Design the ring that holds the front of an underwater vehicle's flooded nose together. Datum: its front face and the vehicle's axis; y to starboard, z up, in mm.

- Nose skin: inner radius 112, held by eight M5 screws 8 behind the front face, at 10, 60, 120, 170, 190, 240, 300 and 350° counted upward from port.
- Four bars behind, tapped M6, at (±62, 62) and (±58, -65).
- Sonar in front, 2.7 kg, on a 2.5 mm bracket: M5 screws from behind at y ±48, z -38 and 32. Its 74 mm can passes through at z 2.
- Towing fitting on the front: M5 at (-17, 71) and (-17, 91). A 500 N forward pull puts up to about 900 N on one screw.
- Foam on the front: M5 at (±45, 62). More foam lies flat against the rear, open only round the sonar's can and the bars. The skin has its own openings for water, ahead of the ring and behind it.
- Sea water; five a year.

Almost everything here is a screw, so I want a plate that takes threads from the face and from the edge. Acetal 15 mm thick does both and doesn't corrode. With the skin's holes 8 mm behind the front, 4.5 mm or more of material is left on each side of them. The towing screws get about 13 mm of thread; 900 N shears it at roughly 10 MPa, which acetal carries easily.

The outline and windows are milled, then the holes are drilled and tapped. A laser is no good for acetal this thick: the edge comes out tapered, and the plastic can catch fire and gives off formaldehyde. The outer radius is 111.8 mm, so the skin slides over with 0.2 mm to spare and its screws pull it onto a solid edge.

An 80 mm window clears the sonar's can by 3 mm all round. Four more, from 26 to 44 mm, lighten the ring. They pass no water, as the foam on the rear covers them; the nose floods through its skin on both sides of the ring. The bar screws are countersunk from the front and the sonar screws from behind, so both faces stay flat for what lies on them.

CAD program (build123d, mm):

```python
"""Frame ring."""

from collections import namedtuple
from functools import cache
from math import cos, hypot, radians, sin
from build123d import *

HULL_R = 115
LIP_R = 111.8
SHELL_SCREW_X = (200, 450)
UPPER_ANGLES, LOWER_ANGLES = (10, 60, 120, 170), (190, 240, 300, 350)
FRAME_X, FRAME_T = 192, 15                        # the frame ring
BAR_AT = ((62, 62), (58, -65))
BROW_SCREWS = ((-45, 62), (45, 62))
SONAR_NECK_Z, SONAR_NECK_D = 2, 74
SONAR_SCREWS = [(y, z) for y in (-48, 48) for z in (-38, 32)]
EYE_SCREWS = ((-17, 71), (-17, 91))
WET_THREAD = 11.11
PITCH = {2.5: 0.45, 3: 0.5, 4: 0.7, 5: 0.8, 6: 1, 8: 1.25, 10: 1.5, WET_THREAD: 1.27, 16: 1.5}
FORE = (-1, 0, 0)
AFT = (1, 0, 0)


def spot(point, out):
    """The place of a screw, or of its hole: z points out of the work."""
    return Plane(point, x_dir=(0, 1, 0) if abs(out[0]) > 0.5 else (1, 0, 0), z_dir=out).location


def around(x, angle, r=HULL_R):
    """A place on a round body along X."""
    out = (0, -cos(radians(angle)), sin(radians(angle)))
    return spot((x, r * out[1], r * out[2]), out)


def outline(path, plane=Plane.XY):
    """The face inside a closed path."""
    with BuildSketch(plane) as sketch:
        with BuildLine():
            for a, b in zip(path, path[1:] + path[:1]):
                if hypot(a[0] - b[0], a[1] - b[1]) > 1e-6:
                    RadiusArc(a[:2], b[:2], b[2]) if len(b) > 2 else Line(a[:2], b[:2])
        make_face()
    return sketch.sketch


def upright(path, mode=Mode.ADD):
    """Revolves an (r, z) path about Z."""
    revolve(outline(path, Plane.XZ), Axis.Z, mode=mode)


Bore = namedtuple("Bore", "place d depth tap tap_depth sink ream", defaults=(0, 0, 0, 0))


def tapped(places, size, depth, through=0):
    """Tapped holes, drilled two pitches deeper than their thread."""
    return [Bore(p, round(size - PITCH[size] + 0.001, 1), through or depth + 2 * PITCH[size], size, depth) for p in places]


def drilled(places, d, depth, sink=0):
    return [Bore(p, d, depth, sink=sink) for p in places]


@cache
def drill_shape(d, depth, tap, tap_depth, sink, ream):
    r, mouth = (ream or d) / 2, max(tap, sink, ream, d) / 2
    steps = [(mouth, -tap_depth), (r, -tap_depth)] if tap else [(mouth, 0), (r, r - mouth)] if sink else []
    with BuildPart() as shape:
        upright([(0, 1), (mouth, 1), *steps, (r, -depth), (d / 2, -depth), (0, -depth - 0.3 * d)])
    return shape.part


def drill(bores):
    add([b.place * drill_shape(*b[1:]) for b in bores], mode=Mode.SUBTRACT)


BARS = [(s * y, z) for y, z in BAR_AT for s in (-1, 1)]
FRAME_WINDOWS = [(0, SONAR_NECK_Z, SONAR_NECK_D + 6), (-82, 0, 34), (82, 0, 34), (0, -76, 44), (22, 80, 26)]  # y, z, diameter
FRAME_HOLES = [
    *tapped([around(SHELL_SCREW_X[0] - FRAME_X, a, LIP_R) for a in UPPER_ANGLES + LOWER_ANGLES], 5, 12.2),
    *drilled([spot((0, y, z), FORE) for y, z in BARS], 6.6, FRAME_T + 1, sink=13.5),
    *drilled([spot((FRAME_T, y, z), AFT) for y, z in SONAR_SCREWS], 5.5, FRAME_T + 1, sink=11.3),
    *tapped([spot((0, y, z), FORE) for y, z in EYE_SCREWS + BROW_SCREWS], 5, FRAME_T + 1.8)]

with BuildPart() as ring:
    with BuildSketch(Plane.YZ):
        Circle(LIP_R)
        for y, z, d in FRAME_WINDOWS:
            with Locations((y, z)):
                Circle(d / 2, mode=Mode.SUBTRACT)
    extrude(amount=FRAME_T)
    drill(FRAME_HOLES)

result = ring.part
```
